A small robot's belt needs a buckle that looks real but never has to open. It catches the eye first, so it should look and feel like metal.

- Datum: the belt's outer face at the middle of the front. The belt is 6 mm wide and curves round a radius of 54.4 mm. The buckle is glued to it.
- A loose-looking tail lies over the belt: 6 mm wide, 1 mm thick, curved alike, with its inner face 1.0 mm above the datum. It begins 2.9 mm to one side of the middle and leaves on the other side.
- The tail has a hole of 1.6 mm at the middle, and should appear to be fastened through it.
- On the side where the tail leaves, a belt loop starts 7.0 mm from the middle.
- Touched by hands; no sharp edges and no tarnish.
- 30,000 a year.

Plated plastic would feel light, and a working frame with a loose pin would be two fiddly pieces. One zinc die casting gives weight and crisp detail; it is tumbled, brass-plated and then sealed with clear lacquer, since bare brass tarnishes under fingers.

It is 11 mm square and 2.4 mm thick, so it ends 1.5 mm short of the loop. A 6.8 mm channel takes the 6 mm tail. It runs out through one side, where only a 0.7 mm heel remains. The tail curves down by 0.27 mm toward that edge, from 1.0 to 0.73, so it just passes over the heel.

A fixed 1.4 mm stud stands in the middle, enters the tail's hole and reads as the pin. A slot through the heel lies mostly under the tail's end. The outer upper edges are rounded by 0.7 mm for the fingers, and all walls have 3 degrees of draft, so the die needs no slides. The back is flat, and the glue fills the 0.28 mm by which the belt curves away at each side.

CAD program (FreeCAD, mm):

```python
"""Buckle."""

import math
import FreeCAD as App
import Part
from FreeCAD import Vector

leather_t = 1.0
belt_r = 53.4
buckle_size = 11
buckle_bar = 2.1
buckle_t = 2.4
tail_r = 55.4
Z = Vector(0, 0, 1)
slope = lambda angle: math.tan(math.radians(angle))


def peg(at, way, d, length, taper):
    """A round post or core pin, d across at its start, that grows by its draft along the way."""
    return Part.makeCone(d / 2, d / 2 + length * slope(taper), length, at, way)


def rounded_rectangle(at, width, height, corner):
    """A level outline with round corners, centred on the point."""
    x, y = width / 2 - corner, height / 2 - corner
    arcs = []
    for i, (cx, cy) in enumerate(((x, y), (-x, y), (-x, -y), (x, -y))):
        angles = [math.radians(90 * i + a) for a in (0, 45, 90)]
        arcs.append([at + Vector(cx + corner * math.cos(a), cy + corner * math.sin(a), 0) for a in angles])
    edges = []
    for i, arc in enumerate(arcs):
        edges.append(Part.Arc(*arc).toShape())
        edges.append(Part.LineSegment(arc[2], arcs[(i + 1) % 4][0]).toShape())
    return Part.Wire(edges)


def block(at, size, length, taper, corner):
    """A rib, pocket or pad of that size at the point, that grows by its draft along z."""
    grow = length * slope(taper)
    profiles = [
        rounded_rectangle(at + Z * rise, size[0] + 2 * more, size[1] + 2 * more, corner + more)
        for rise, more in ((0, 0), (length, grow))
    ]
    return Part.makeLoft(profiles, True, True)


stud_d = 1.4

window, heel = buckle_size - 2 * buckle_bar, tail_r - belt_r - leather_t - 0.3
part = block(Vector(0, 0, 0), (buckle_size, buckle_size), buckle_t, -3, 2.4)
part = part.makeFillet(0.7, [e for e in part.Edges if e.CenterOfMass.z > buckle_t - 0.01])
part = part.cut(block(Vector(3, 0, heel), (window + 6, window), buckle_t, 3, 0.8))
part = part.cut(block(Vector(-2.3, 0, 0), (2, window - 0.4), heel, 3, 0.6))
part = part.fuse(peg(Vector(0, 0, heel), Z, stud_d, buckle_t - heel, -3))

result = part.removeSplitter()
Part.show(result)
```
